Behind a toy dog's smoked visor, a lamp board makes two eyes of orange dots. We need the piece between board and visor that turns the lamps into dots and keeps stray light apart.

Datum: the board's front face, midway between its two 2.2 mm screws, which sit 25 mm to each side. They run forward through the board into bosses 5 mm across, which end 1.2 mm in front of it. The eyes' centres lie 16 mm up and 13.5 mm to each side; each eye is about 15 mm wide and 12 mm high. An infrared lamp shines forward in the middle, 19.5 mm up. Its receiver, 27 mm up, must see out freely and get no light straight from the lamp.

The visor's inside slopes: on the centre line it is 28.5 mm up at 12 mm forward, and 19 mm up at 25 mm forward. A thin diffuser will be stuck behind each eye's dots. 100,000 a year, indoors, no load but the screws.

Stray light decides the shape: a black ABS box, open toward the board, with two inner walls of 1.2 mm. They make three chambers, one for each eye and a narrow one for the infrared lamp. Neither eye lights the other, and the lamp can't shine sideways at its receiver. The box ends 23.5 mm up, below the receiver's line of sight.

Its front slopes at 45 degrees to follow the visor. This also gives a flat inner face for each diffuser.

Each eye has 34 holes of 1.3 mm in six rows, 2.3 mm apart along a row. They run straight forward and not square to the slope, so plain mould pins form them without slides. The infrared lamp has a window of 5 x 4.4 mm.

A 1.2 mm strip along the foot takes the board's own screws, so the mask needs none of its own. The box's outer corners are rounded.

The part in CadQuery (millimetres):

```python
"""Eye mask. x runs forward and z up; the brief's datum lies at x = 10, y = 0, z = 64.5."""

import cadquery as cq

TIGHT_R = 0.6
FAR = 200  # beyond any piece
CLEAR_D = 2.4
EYE_SCREW = (25, 64.5)
MASK, MASK_HALF, MASK_WALL = [(10, 68), (29, 68), (29, 74), (15, 88), (10, 88)], 23.5, 1.2  # seen from the side: x, z
BEAM_Z = 84
BEAM_WINDOW = (5, 4.4)
BEAM_HALF = 3.4
EYE_Y, EYE_Z, DOT_D, DOT_PITCH, DOT_ROWS = 13.5, 80.5, 1.3, 2.3, (4, 6, 7, 7, 6, 4)


def pad(length, width, x0, x1, at, r, draft=0):
    """A block or pocket along x, length x width at x0, with corners of radius r; with draft it narrows toward x1."""
    outline = cq.Sketch().rect(length, width).vertices().fillet(r)
    return cq.Workplane("YZ", origin=(x0, *at)).placeSketch(outline).extrude(x1 - x0, taper=draft)


def eye_dots():
    return [(way * EYE_Y + (k - (count - 1) / 2) * DOT_PITCH, EYE_Z + (row - (len(DOT_ROWS) - 1) / 2) * DOT_PITCH * 0.9)
            for way in (-1, 1) for row, count in enumerate(DOT_ROWS) for k in range(count)]


def mask_cheek():
    """The plane of the mask's sloping face, at its lower edge."""
    _, _, (front, knee), (brow, top), _ = MASK
    return cq.Plane(origin=(front, 0, knee), xDir=(0, 1, 0), normal=(top - knee, 0, front - brow))


def mask_box(inset, half, y=0.0):
    """The mask's wedge, or one of its three light chambers."""
    (back, low), (front, _), _, (_, top), _ = MASK
    above = cq.Workplane(mask_cheek()).workplane(offset=-inset).rect(2 * FAR, 2 * FAR).extrude(FAR)
    return (
        pad(2 * half, top - low - 2 * inset, back - bool(inset), front - inset, (y, (low + top) / 2), 2.5 - inset, draft=1)
        .cut(above)
        .edges().filter(lambda e: e.BoundingBox().xmin > back + 1)
        .fillet(TIGHT_R + MASK_WALL - inset)
    )


back, low = MASK[0]
mask = (
    mask_box(0, MASK_HALF)
    .union(pad(2 * EYE_SCREW[0] + 7, 8.5, back, back + MASK_WALL, (0, EYE_SCREW[1] + 0.5), 3))
    .edges(cq.selectors.NearestToPointSelector((back + MASK_WALL, 0, low)))
    .fillet(TIGHT_R)
)

inner, outer = BEAM_HALF + MASK_WALL, MASK_HALF - MASK_WALL
mask = mask.cut(mask_box(MASK_WALL, BEAM_HALF))
for way in (-1, 1):
    mask = mask.cut(mask_box(MASK_WALL, (outer - inner) / 2, way * (outer + inner) / 2))

dots = cq.Workplane("YZ", origin=(back, 0, 0)).pushPoints(eye_dots()).circle(DOT_D / 2).extrude(35 - back)
screws = (
    cq.Workplane("YZ", origin=(back, 0, 0))
    .pushPoints([(way * EYE_SCREW[0], EYE_SCREW[1]) for way in (-1, 1)])
    .circle(CLEAR_D / 2)
    .extrude(15 - back)
)
mask = mask.cut(dots).cut(screws).cut(pad(*BEAM_WINDOW, 12, 35, (0, BEAM_Z), 1))

result = mask
```
